This plate is the backbone of a 635 g racing quadcopter and carries everything else. Datum: craft centre, x forward, y left.

- Four motors at (±65, ±84), each pulling up with 9.5 N. Foot 25.6 mm across, threaded M3, 3 mm deep, on a cross of 16 x 19 mm that may be turned to suit; the shaft end needs an 8 mm hole.
- Eight M3 posts at x = -63.5, -27, 27 and 68.5, y = ±13.5.
- Board stack at the centre: four M3 on a 30.5 mm square.
- Two upright side plates with 7 x 2 mm tabs at (38.5, ±14).
- A cable tie through the plate at (29, ±3.6).
- A 35 x 19 mm speed controller lies flat between each motor and the body.

It works outdoors over grass and will be crashed. The shop cannot cut carbon fibre. We need 100 a year.

Everything mates in one plane, so a flat routed sheet does the job without tooling. Phenolic laminate is the stiff sheet open to us.

Body and arms are one piece, which avoids joints at the roots. The arms are 22 mm wide, leaving 1.5 mm each side of a controller, and end in 26 mm round tips under the motor feet. At 4 mm thick, 9.5 N about 65 mm from the root gives 9.5 x 65 / 58.7 = 10.5 MPa. Crashes are another matter: at 100 MPa an arm breaks at about 90 N, and the whole plate is then lost.

The body is 34 mm wide, growing to 51 mm at the waist, where 20 mm radii lead into the arms. Motor holes are short slots, 3.2 mm wide, that take either spacing of the cross. The tab slots are 0.1 mm oversize with relieved corners, because a round cutter cannot leave square ones.

The part in CadQuery (millimetres):

```python
"""Bottom plate."""

import cadquery as cq

SIDES = (-1, 1)  # right, left
MOTOR_X, MOTOR_Y = 65, 84
ARM_SWEEP = 26  # off the cross axis
ROTORS = {  # corner (x, y), turning (+1 anticlockwise from above), where one blade stands
    "front right": (1, -1, 1, 91),
    "rear right": (-1, -1, -1, 4),
    "rear left": (-1, 1, 1, 190),
    "front left": (1, 1, -1, 90),
}
PLATE_T = 4
TOP_T = 2
POST_Y = 13.5
POST_X = (-63.5, -27, 27, 68.5)
M3_CLEAR = 3.2
BODY_W = 34
WAIST_W = 51
WAIST_HOLE_Y = 22
TAIL_X, NOSE_X, END_W = -72, 75.5, 12
ARM_W, TIP_D = 22, 26
WAIST_R, ROOT_R = 20, 3
SHAFT_HOLE = 8
MOTOR_CROSS = (16, 19)  # M3 foot of a 22 mm motor
STACK_PITCH = 30.5  # M3 square of a 36 mm board stack
BOTTOM_WINDOWS = [(0, 0, 16, 16), (50, 0, 18, 12)]  # x, y, length, width
WINDOW_R = 3
TAB_X = 38.5
TAB_L = 7
TAB_PLAY = 0.1
SLOT_RELIEF_R = 0.8
EYE_W = 26
LEAD_TIE_X = 29
LEAD_TIE_Y = 3.6
POSTS = [(x, s * POST_Y) for x in POST_X for s in SIDES]
STACK = [(a * STACK_PITCH / 2, b * STACK_PITCH / 2) for a in SIDES for b in SIDES]
CHEEK_Y = EYE_W / 2 + TOP_T / 2
ARMS = {
    name: cq.Location((a * MOTOR_X, b * MOTOR_Y, 0), (0, 0, b * (90 - a * ARM_SWEEP)))
    for name, (a, b, _, _) in ROTORS.items()
}


def both_sides(half):
    """A closed outline from its left half."""
    return half + [(x, -y) for x, y in reversed(half) if y]


def deck_outline(width):
    return both_sides([(TAIL_X, END_W / 2), (POST_X[0] - 3.5, width / 2), (POST_X[3] + 3, width / 2), (NOSE_X, END_W / 2)])[::-1]


def tab_slots():
    slots = (
        cq.Workplane()
        .pushPoints([(TAB_X, s * CHEEK_Y) for s in SIDES])
        .rect(TAB_L + TAB_PLAY, TOP_T + TAB_PLAY)
        .extrude(PLATE_T)
    )
    for s in SIDES:
        reliefs = (
            cq.Workplane("XY", origin=(TAB_X, s * CHEEK_Y, 0))
            .rarray(TAB_L + TAB_PLAY - 2 * SLOT_RELIEF_R, TOP_T + TAB_PLAY, 2, 2)
            .circle(SLOT_RELIEF_R)
            .extrude(PLATE_T)
        )
        slots = slots.union(reliefs)
    return slots


arm = (
    cq.Workplane()
    .center(-40, 0)
    .rect(80, ARM_W)
    .extrude(PLATE_T)
    .union(cq.Workplane().circle(TIP_D / 2).extrude(PLATE_T))
)
motor_holes = (
    cq.Workplane()
    .circle(SHAFT_HOLE / 2)
    .extrude(PLATE_T)
    .union(
        cq.Workplane()
        .polarArray(sum(MOTOR_CROSS) / 4, 45, 360, 4)  # slots take either spacing of the cross
        .slot2D((MOTOR_CROSS[1] - MOTOR_CROSS[0]) / 2 + M3_CLEAR, M3_CLEAR)
        .extrude(PLATE_T)
    )
)

plate = (
    cq.Workplane()
    .polyline(deck_outline(BODY_W))
    .close()
    .extrude(PLATE_T)
    .edges("|Z")
    .fillet(4)
    .union(cq.Workplane().rect(2 * POST_X[2] + 10, WAIST_W).extrude(PLATE_T))
)
for place in ARMS.values():
    plate = plate.union(cq.Workplane(obj=arm.val().moved(place)))

plate = (
    plate.edges("|Z")
    .filter(lambda e: abs(abs(e.Center().y) - WAIST_W / 2) < 0.01)
    .fillet(WAIST_R)
    .edges("|Z")
    .filter(lambda e: abs(abs(e.Center().y) - BODY_W / 2) < 0.01 and abs(e.Center().x) < 55)
    .fillet(ROOT_R)
    .edges("|Z")
    .filter(lambda e: MOTOR_Y - TIP_D < abs(e.Center().y) < MOTOR_Y)
    .fillet(ROOT_R)
)

for place in ARMS.values():
    plate = plate.cut(cq.Workplane(obj=motor_holes.val().moved(place)))

ties = [(x, s * y) for x, y in ((LEAD_TIE_X, LEAD_TIE_Y), (0, WAIST_HOLE_Y)) for s in SIDES]
plate = plate.cut(cq.Workplane().pushPoints(POSTS + STACK + ties).circle(M3_CLEAR / 2).extrude(PLATE_T))

for x, y, length, width in BOTTOM_WINDOWS:
    window = cq.Workplane().center(x, y).rect(length, width).extrude(PLATE_T).edges("|Z").fillet(WINDOW_R)
    plate = plate.cut(window)

result = plate.cut(tab_slots())
```
